Upper half of a small camera case that hangs under a toy quadcopter's battery door and comes off by hand. Heights are from the split with the lower half, lengths from the craft's centre, rear positive. The door's face is 6.4 mm up, with 2.4 mm holes on the centreline at -6 and 12 mm. Its two ribs have their outer sides 11.4 mm from the centreline and their tops at 10.2 mm, reached through 5.6 mm notches at 8.2 mm. A lens drum 15 mm wide and 9.9 mm across turns about the split at -13.3 mm on 3 mm trunnions with 1 mm O-rings, and must stop when level; its 8.6 mm lens ring reaches 8 mm ahead of that axis. The Wi-Fi board, 22.6 x 17.8 mm, has its middle at 6.7 mm, its top at the split and a 1.8 mm shield on it. A lead of three 0.8 mm wires and a 1 mm aerial cable, with a 1.8 mm ferrule inside the case, leave at the rear. The camera weighs 8 g; 100,000 a year.

Hooks moulded into the case save separate clips, and ABS is springy enough for them. Each arm is 5 mm wide and 1.2 mm thick, and slots beside it free about 9 mm of its length. The hook bites 0.5 mm over the door's rib, so the arm strains by 1.5 x 1.2 x 0.5 / 9² = 1.1 %.

To release it, a thumb tab hangs from one arm, below its root and 0.9 mm clear of the case. Pushing it in swings the hook out. Two pegs in the door's holes stop the camera sliding.

Inside 1.2 mm walls, cheeks hold half of each trunnion and squeeze its O-ring by 0.15 mm. The brow over the mouth stops the lens when level. Ribs press the board down, and the rear wall pinches the lead. Two screw heads sink into the top near the front, hidden by the door, and a boss at the rear takes a third screw from below.

CAD program (CadQuery, mm):

```python
"""Camera top."""

import math
import cadquery as cq

WALL = 1.0
CASE_WALL = 1.2
DRAFT = 1
SMALL_SCREW = dict(d=1.4, head=2.7, high=1.16, pilot=1.1, clear=1.6, boss=3.0, bore=3.0)
PILOT_DEPTH = 4.5
DOOR_RIB_X = 10.3
DOOR_RIB_T = 1.1
DOOR_RIB_H = 3.8
CAMERA_W, CAMERA_HALF, CAMERA_FRONT, CAMERA_REAR, CAMERA_NOSE_W, CAMERA_TAPER_Y = 25.4, 6.4, -19.7, 22.5, 22.4, -11
CAMERA_REAR_SCREW, CAMERA_FRONT_SCREW, CAMERA_WELL_D = (0, 18.3), (8.8, -4.9), 5
BARREL_Y = -13.3
BARREL_W = 15
TRUNNION_D = 3
CHEEK_T = 1.8
RING_CORD, RING_SQUEEZE, RING_GROOVE = 1, 0.15, 1.2  # O-ring 3 x 1 on each trunnion
LENS_RING_D = 8.6
CLIP_Y, CLIP_W, CLIP_BITE = 8.2, 5, 0.5
THUMB_OUT, THUMB_GAP, THUMB_DROP, THUMB_TOP = 4.3, 0.9, 5.6, 1.3  # the tab hangs below its clip's root, so that a push swings the hook outward
CLIP_X, CLIP_SEAT, CLIP_SLOT = CAMERA_W / 2 - CASE_WALL, CAMERA_HALF + DOOR_RIB_H + 0.15, 1.2
CAMERA_PEGS, CAMERA_PEG_D = (-6, 12), 2.2
WIFI_W = 22.6
WIFI_RIBS = (-0.5, 14.2)
LEAD_X, LEAD_PINCH, AERIAL_X, AERIAL_D = 5, 0.65, -8, 1


def post(d, z0, z1, draft=DRAFT):
    """A round boss or hole from z0, where it is d across, widening by its draft toward z1."""
    height = abs(z1 - z0)
    far = d + 2 * height * math.tan(math.radians(draft))
    start, way = cq.Vector(0, 0, z0), cq.Vector(0, 0, 1 if z1 > z0 else -1)
    if draft:
        return cq.Workplane(obj=cq.Solid.makeCone(d / 2, far / 2, height, start, way))
    return cq.Workplane(obj=cq.Solid.makeCylinder(d / 2, height, start, way))


def slab(x0, x1, y0, y1, z0, z1, draft=0):
    """A rib, tab or pocket of that plan at z0, widening by its draft toward z1."""
    grow = 2 * abs(z1 - z0) * math.tan(math.radians(draft))
    width, length = abs(x1 - x0), abs(y1 - y0)
    plan = cq.Workplane("XY", origin=((x0 + x1) / 2, (y0 + y1) / 2, z0)).rect(width, length)
    if not draft:
        return plan.extrude(z1 - z0)
    return plan.workplane(offset=z1 - z0).rect(width + grow, length + grow).loft(ruled=True)


def camera_hull(inset):
    """Half of the camera's case, above z = 0."""
    half = CAMERA_W / 2
    side = [(CAMERA_NOSE_W / 2 - inset, CAMERA_FRONT - 0.3 + inset), (half - inset, CAMERA_TAPER_Y), (half - inset, CAMERA_REAR - inset)]
    points = [*side, *[(-x, y) for x, y in side[::-1]]]
    plan = cq.Wire.makePolygon([cq.Vector(x, y, 0) for x, y in points], close=True)
    plan = plan.fillet2D(15, [v for v in plan.Vertices() if abs(v.Y - CAMERA_TAPER_Y) < 3])
    plan = plan.fillet2D(3 - inset, [v for v in plan.Vertices() if abs(v.Y - CAMERA_TAPER_Y) > 3])
    hull = (
        cq.Workplane("XY")
        .add(plan)
        .toPending()
        .extrude(CAMERA_HALF - inset, taper=DRAFT)
        .faces(">Z")
        .edges()
        .fillet(2 - inset)
    )
    # the nose is round about the barrel
    r = CAMERA_HALF - inset - 0.05
    nose = (
        cq.Workplane("YZ", origin=(0, BARREL_Y, 0))
        .moveTo(0, r)
        .lineTo(0, 2 * CAMERA_HALF)
        .lineTo(-2 * CAMERA_HALF, 2 * CAMERA_HALF)
        .lineTo(-2 * CAMERA_HALF, 0)
        .lineTo(-r, 0)
        .threePointArc((-r * math.sqrt(0.5), r * math.sqrt(0.5)), (0, r))
        .close()
        .extrude(CAMERA_W, both=True)
    )
    return hull.cut(nose)


def thumb_tab(inset):
    """The tab beside the case; or, inset by a wall, its pocket, which opens upward."""
    return slab(inset - CAMERA_W / 2 - THUMB_OUT, -inset - CAMERA_W / 2 - THUMB_GAP, CLIP_Y - CLIP_W / 2 + inset, CLIP_Y + CLIP_W / 2 - inset, THUMB_TOP if inset else 0, inset - THUMB_DROP, -0.6)


def camera_skin():
    """The top half of the case as a solid, lying above z = 0."""
    skin = camera_hull(0)
    x, y = CAMERA_FRONT_SCREW
    for way in (1, -1):
        skin = skin.union(post(CAMERA_WELL_D, 0, -0.7, 0).translate((way * x, y, 0)))
        skin = skin.cut(post(SMALL_SCREW["bore"], 1, CAMERA_HALF, 0.6).translate((way * x, y, 0)))
    for y in CAMERA_PEGS:
        peg = cq.Solid.makeCone(CAMERA_PEG_D / 2, CAMERA_PEG_D / 2 - 0.15, WALL - 0.1, cq.Vector(0, y, CAMERA_HALF))
        skin = skin.union(cq.Workplane(obj=peg))
    for way in (1, -1):
        skin = skin.cut(slab(way * (CLIP_X - 1.6), way * CAMERA_W, CLIP_Y - CLIP_W / 2 - CLIP_SLOT, CLIP_Y + CLIP_W / 2 + CLIP_SLOT, CAMERA_HALF - 2.2, CAMERA_HALF + 1))
        skin = skin.cut(slab(way * (CLIP_X - 0.3), way * CAMERA_W, CLIP_Y - CLIP_W / 2 - CLIP_SLOT, CLIP_Y + CLIP_W / 2 + CLIP_SLOT, 1.2, CAMERA_HALF))
    tip = DOOR_RIB_X + DOOR_RIB_T - CLIP_BITE
    clip = (
        cq.Workplane("XZ", origin=(0, CLIP_Y, 0))
        .polyline([(tip, 0), (CAMERA_W / 2 + 0.1, 0), (CAMERA_W / 2 - 0.05, CLIP_SEAT + 1.6), (CLIP_X + 0.3, CLIP_SEAT + 1.6), (tip, CLIP_SEAT + 0.4)])
        .close()
        .extrude(CLIP_W / 2, both=True)
    )
    return (
        skin.union(clip)
        .union(clip.mirror("YZ"))
        .union(slab(-CAMERA_W / 2 - THUMB_OUT, -CLIP_X, CLIP_Y - CLIP_W / 2, CLIP_Y + CLIP_W / 2, 0, THUMB_TOP))
        .union(thumb_tab(0))
        .cut(thumb_tab(WALL))
    )


def camera_room():
    """The hollow of that half, round its bosses and ribs, with the mouth for the barrel."""
    cheek = BARREL_W / 2 + 0.2
    room = camera_hull(CASE_WALL)
    for way in (1, -1):
        room = room.cut(slab(way * cheek, way * (cheek + CHEEK_T), CAMERA_FRONT, BARREL_Y + 3.6, 0, CAMERA_HALF, DRAFT))
        room = room.cut(slab(way * (cheek + 0.5), way * CAMERA_W, CAMERA_FRONT, BARREL_Y - 2.4, 0, CAMERA_HALF, DRAFT))
        for y in WIFI_RIBS:
            room = room.cut(slab(way * (WIFI_W / 2 - 1.8), way * CAMERA_W, y - 0.6, y + 0.6, 0, CAMERA_HALF, DRAFT))
    room = room.union(slab(-cheek, cheek, CAMERA_FRONT - 1, BARREL_Y, 0, LENS_RING_D / 2 + 0.05, -DRAFT))
    trunnion = cq.Plane(origin=(0, BARREL_Y, 0), xDir=(0, 0, -1), normal=(1, 0, 0))
    room = room.union(cq.Workplane(trunnion).circle(TRUNNION_D / 2 + 0.1).extrude(cheek + CHEEK_T + 0.2, both=True))
    room = room.union(cq.Workplane(trunnion).circle(TRUNNION_D / 2 + RING_CORD - RING_SQUEEZE).extrude(BARREL_W / 2 + RING_GROOVE, both=True))
    (x, y), tie = CAMERA_FRONT_SCREW, 1.9
    for way in (1, -1):
        room = (
            room.cut(slab(way * x, way * CAMERA_W, y - tie, y + tie, 0, CAMERA_HALF, DRAFT))
            .cut(post(CAMERA_WELL_D, 0, CAMERA_HALF, 0.6).translate((way * x, y, 0)))
            .union(post(SMALL_SCREW["boss"] + 0.15, 0, -1, 3).translate((way * x, y, 0)))
            .union(post(SMALL_SCREW["clear"], 1.5, -0.5, 0).translate((way * x, y, 0)))
        )
    room = room.cut(post(SMALL_SCREW["boss"], 0, CAMERA_HALF).translate((*CAMERA_REAR_SCREW, 0)))
    room = room.union(post(SMALL_SCREW["pilot"] - 0.05, PILOT_DEPTH, 0, 0.6).translate((*CAMERA_REAR_SCREW, 0)))
    room = room.union(slab(-cheek, cheek, CAMERA_FRONT - 1, BARREL_Y - 3.1, 0, CAMERA_HALF + 1, -DRAFT))  # squares the brow, which stops the lens
    for way in (1, -1):
        room = room.union(slab(way * (CLIP_X - 2), way * CLIP_X, CLIP_Y - CLIP_W / 2 - 0.5, CLIP_Y + CLIP_W / 2 + 0.5, CLIP_SEAT, 0, 0.6))
    for x, width, height in ((LEAD_X, 3.2, LEAD_PINCH), (AERIAL_X, AERIAL_D + 0.2, AERIAL_D + 0.2)):  # the halves grip the lead, and stop the aerial's ferrule
        room = room.union(slab(x - width / 2, x + width / 2, CAMERA_REAR - 2, CAMERA_REAR + 1, 0, height))
    return room


result = camera_skin().cut(camera_room())
```
